Between a robot's forearm and its wrist lies a gap of 120 mm in which two rotating shafts are coupled. One part must bridge the gap, carry the wrist and enclose the couplings.

Rear neighbour, the forearm:
- 100 H7 bore, free for 6.5 mm of depth
- eight 9 mm holes on a 128 mm circle, evenly spaced from 22.5°

Front neighbour, the wrist:
- 52 H7 bore; a shim of 42 x 52 mm lies 4.5 mm inside it and must be held against a bearing
- eight 9 mm holes on a 128 mm circle, 15° either side of each quarter

Inside, a bearing hub of 62 mm reaches in from the rear by 8 mm, and a 32 mm coupling turns on the axis.

Loads: 1,030 N m of twist and about 1,000 N m of bending. Outside diameter up to 160 mm. Yearly need: 400.

Both joints are circles about one axis, so this is a turned part, in 6061-T6 to keep weight off the arm's end. The body is 146 mm across and 120 mm long between its faces.

The screws come from the neighbours, so I put M8 threads in each end, 20 mm deep at the rear and 19 at the front. Eight screws at about 20 kN, with friction of 0.12 at 64 mm radius, hold 1,230 N m, above the 1,030 asked.

The bore is 90 mm. That clears hub and coupling, and leaves a 28 mm wall with room for the threads. At the front it closes to 44 mm, which lets the shafts through and leaves an end wall 14 mm thick. A 4.5 mm spigot on this wall centres the wrist and presses on the shim. At the rear a 6 mm spigot, chamfered over its last millimetre, centres the drum in the forearm.

The part in build123d (millimetres):

```python
"""Wrist drum."""

import math
from functools import cache
from typing import NamedTuple
from build123d import *

DRAFT = 1.2  # of patterns for castings, in degrees; this turned part has none
LEAD = 0.8  # lead-in chamfer of seats
SLIP = 0.03  # pilots under their bores
PITCH = {3: 0.5, 4: 0.7, 5: 0.8, 6: 1, 8: 1.25, 10: 1.5, 12: 1.75, 20: 2.5}
UP = (Align.CENTER, Align.CENTER, Align.MIN)
DOWN = (Align.CENTER, Align.CENTER, Align.MAX)
MIDDLE = ((0, 0),)
X, Y, Z = Vector(1, 0, 0), Vector(0, 1, 0), Vector(0, 0, 1)


def sind(a):
    return math.sin(math.radians(a))


def cosd(a):
    return math.cos(math.radians(a))


def facing(origin, out, across=None):
    """The frame of a face: z points out of it, x along across."""
    return Location(Plane(origin, across or (Y if abs(out.X) > 0.9 else X), out))


def lift(on, dz):
    return on * Pos(0, 0, dz)


def ring(r, angles):
    return tuple((r * cosd(a), r * sind(a)) for a in angles)


def evenly(count, first=None):
    first = 180 / count if first is None else first
    return tuple(first + 360 * k / count for k in range(count))


def spots(on, at):
    return [on * Pos(x, y, 0) for x, y in at]


class Cut(NamedTuple):
    """A machined feature. It starts at the finished face `on`, reaches `depth` into the piece and clears `over` above it."""
    kind: str
    on: Location
    at: tuple
    d: float
    depth: float = 0
    over: float = 0
    rough: float = 0  # the cast or drilled hole that is there before
    through: bool = False
    width: float = 0
    pitch: float = 0


def tapped(on, at, m, depth, through=False, pitch=0):
    return Cut("tap", on, at, m, depth, through=through, pitch=pitch or PITCH[m])


def machine(cuts):
    """Takes the features out of the piece that is being built."""
    for cut in cuts:
        if cut.kind == "back":
            turned(rim(cut.d, cut.rough, 0, cut.over + 0.5), cut.on, Mode.SUBTRACT)
            continue
        over = cut.over + 0.5 if cut.over else 0.5 * (cut.kind != "face")
        depth = cut.depth + 0.5 * cut.through
        with Locations(*spots(lift(cut.on, over), cut.at)):
            if cut.kind == "flat":
                Box(cut.d, cut.width, over, align=DOWN, mode=Mode.SUBTRACT)
            else:
                Cylinder(cut.d / 2, over + depth, align=DOWN, mode=Mode.SUBTRACT)
        if cut.kind == "ream" and not cut.through:  # the pilot drill's run-out
            r = cut.d / 2 - 0.05
            for hole in spots(lift(cut.on, -cut.depth), cut.at):
                turned([(0, 0), (r, 0), (r, -0.6), (0, -0.6 - 0.6 * r)], hole, Mode.SUBTRACT)
        if cut.kind == "bore":
            with Locations(*spots(cut.on, cut.at)):
                Cone(cut.d / 2 - LEAD, cut.d / 2 + LEAD, 2 * LEAD, align=DOWN, mode=Mode.SUBTRACT)


def barrel(on, d, z0, z1, mode=Mode.ADD, edge=0, at=MIDDLE, widest=None, pull=None):
    """A round boss or hole along the frame's z; edge rounds its rim at z1.
    On a pattern it stands along the pull and tapers from the level `widest`, or lies across the `pull` with leaning ends."""
    low, high = sorted((z0, z1))
    with BuildPart(mode=Mode.PRIVATE) as boss:
        if widest is None:
            with Locations((0, 0, low)):
                Cylinder(d / 2, high - low, align=UP)
        else:
            tapered(disc(d), Location(), low, high, widest)
        if edge:
            fillet(boss.edges().filter_by(GeomType.CIRCLE).sort_by(Axis.Z)[-1 if z1 > z0 else 0], edge)
        if pull:
            lean_ends(low, high, d / 2)
    with Locations(*spots(facing(on.position, on.z_axis.direction, pull) if pull else on, at)):
        add(boss.part, mode=mode)


def tapered(sketch, on, z0, z1, widest, mode=Mode.ADD):
    """Extrudes a sketch from z0 to z1 with draft: it has its full size at the level `widest`, or at the end nearest to that."""
    level = min(max(widest, z0), z1)
    with BuildPart(mode=Mode.PRIVATE) as lump:
        for face in (Pos(0, 0, level) * sketch).faces():
            for z in {z0, z1} - {level}:
                extrude(face if face.normal_at().Z * (z - level) > 0 else -face, abs(z - level), taper=DRAFT)
    with Locations(on):
        add(lump.part, mode=mode)


def lean_ends(z0, z1, reach):
    """Gives draft to the ends at z0 and z1 of what is being built, for a pull along x and a parting at x = 0."""
    tapered(outline(rectangle(-300, 300, z0, z1)), facing((0, 0, 0), X), -reach - 1, reach + 1, 0, Mode.INTERSECT)


def turned(profile, on=Location(), mode=Mode.ADD):
    """Revolves a closed (radius, z) profile about the frame's z."""
    with BuildPart(mode=Mode.PRIVATE) as round_body:
        with BuildSketch(Plane.XZ):
            with BuildLine():
                Polyline(*profile, close=True)
            make_face()
        revolve(axis=Axis.Z)
    with Locations(on):
        add(round_body.part, mode=mode)


def outline(points, r=0):
    """A sketch of one polygon with rounded corners."""
    with BuildSketch(mode=Mode.PRIVATE) as sketch:
        with BuildLine():
            Polyline(*points, close=True)
        make_face()
        if r:
            fillet(sketch.vertices(), r)
    return sketch.sketch


def disc(d):
    with BuildSketch(mode=Mode.PRIVATE) as sketch:
        Circle(d / 2)
    return sketch.sketch


def slab(sketch, on, z0, z1, mode=Mode.ADD):
    """Extrudes a sketch in the frame, from z0 to z1."""
    extrude(lift(on, z0) * sketch, z1 - z0, dir=on.z_axis.direction, mode=mode)


def rim(outer, inner, z0, z1, edge=0):
    """The profile of a plain ring, or of a disc if inner is 0."""
    r, i, e = outer / 2, inner / 2, edge
    return [(i, z0), (r - e, z0), (r, z0 + e), (r, z1 - e), (r - e, z1), (i, z1)] if e else [(i, z0), (r, z0), (r, z1), (i, z1)]


def rectangle(x0, x1, y0, y1):
    return ((x0, y0), (x1, y0), (x1, y1), (x0, y1))


BEARINGS = {"6001": (12, 28, 8), "6005": (25, 47, 12), "6201": (12, 32, 10), "6205": (25, 52, 15), "6814": (70, 90, 10)}


def half_gap(module, teeth, r, play):
    """Half the angle of a tooth gap at radius r, in degrees."""
    pressure = math.radians(20)
    a = math.acos(min(1, module * teeth / 2 * math.cos(pressure) / r))
    return math.degrees(math.pi / 2 / teeth + play / module / teeth - math.tan(pressure) + pressure + math.tan(a) - a)


SPLINE_MODULE = 0.8


def spline_bore(teeth):
    """The corners of the hole that takes an involute spline."""
    pitch = SPLINE_MODULE * teeth / 2
    radii = (pitch * cosd(20), pitch, pitch + 0.5 * SPLINE_MODULE, pitch + 1.1 * SPLINE_MODULE)
    flank, step = [(r, half_gap(SPLINE_MODULE, teeth, r, -SLIP)) for r in radii], 360 / teeth
    return [ring(r, [k * step + a])[0] for k in range(teeth) for r, a in flank + [(r, step - a) for r, a in reversed(flank)]]


class Round(NamedTuple):
    """A turned piece along z: its outside and its bore as (radius, z), both from below."""
    outside: tuple
    inside: tuple = ()
    cuts: tuple = ()
    groove: tuple = ()  # in the bore: diameter, from, to
    spline: int = 0  # teeth in the bore


@cache
def round_piece(piece):
    (_, low), (_, high) = piece.outside[0], piece.outside[-1]
    inside = piece.inside or ((0, low), (0, high))
    with BuildPart() as part:
        turned([(0, low), *piece.outside, (0, high)])
        for k, (a, b) in enumerate(zip(inside, inside[1:])):
            if a[1] != b[1] and a[0] and b[0]:
                turned([(0, a[1]), a, b, (0, b[1])], mode=Mode.SUBTRACT)
        if piece.groove:
            barrel(Location(), *piece.groove, Mode.SUBTRACT)
        if piece.spline:
            slab(outline(spline_bore(piece.spline)), Location(), low, high, Mode.SUBTRACT)
        machine(piece.cuts)
    return part.part


DRUM_SCREWS = ring(64, evenly(8))
DRUM_PILOT = 100
DRUM_LENGTH, DRUM_SPIGOT, WRIST_D, NECK_BORE = 120, 4.5, 146, BEARINGS["6205"][1]
DRUM_TOP = Pos(0, 0, DRUM_LENGTH)
WRIST_SCREWS = ring(64, tuple(90 * k + a for k in range(4) for a in (-15, 15)))
WRIST_DRUM = Round(
    ((DRUM_PILOT / 2 - 1, -6), ((DRUM_PILOT - SLIP) / 2, -5), ((DRUM_PILOT - SLIP) / 2, 0), (WRIST_D / 2 - 1, 0), (WRIST_D / 2, 1), (WRIST_D / 2, DRUM_LENGTH - 2),
     (WRIST_D / 2 - 2, DRUM_LENGTH), ((NECK_BORE - SLIP) / 2, DRUM_LENGTH), ((NECK_BORE - SLIP) / 2, DRUM_LENGTH + DRUM_SPIGOT - 1), (NECK_BORE / 2 - 1, DRUM_LENGTH + DRUM_SPIGOT)),
    ((45, -6), (45, DRUM_LENGTH - 14), (22, DRUM_LENGTH - 14), (22, DRUM_LENGTH + DRUM_SPIGOT)),
    (tapped(facing((0, 0, 0), -Z), DRUM_SCREWS, 8, 20), tapped(DRUM_TOP, WRIST_SCREWS, 8, 19)))

result = round_piece(WRIST_DRUM)
```
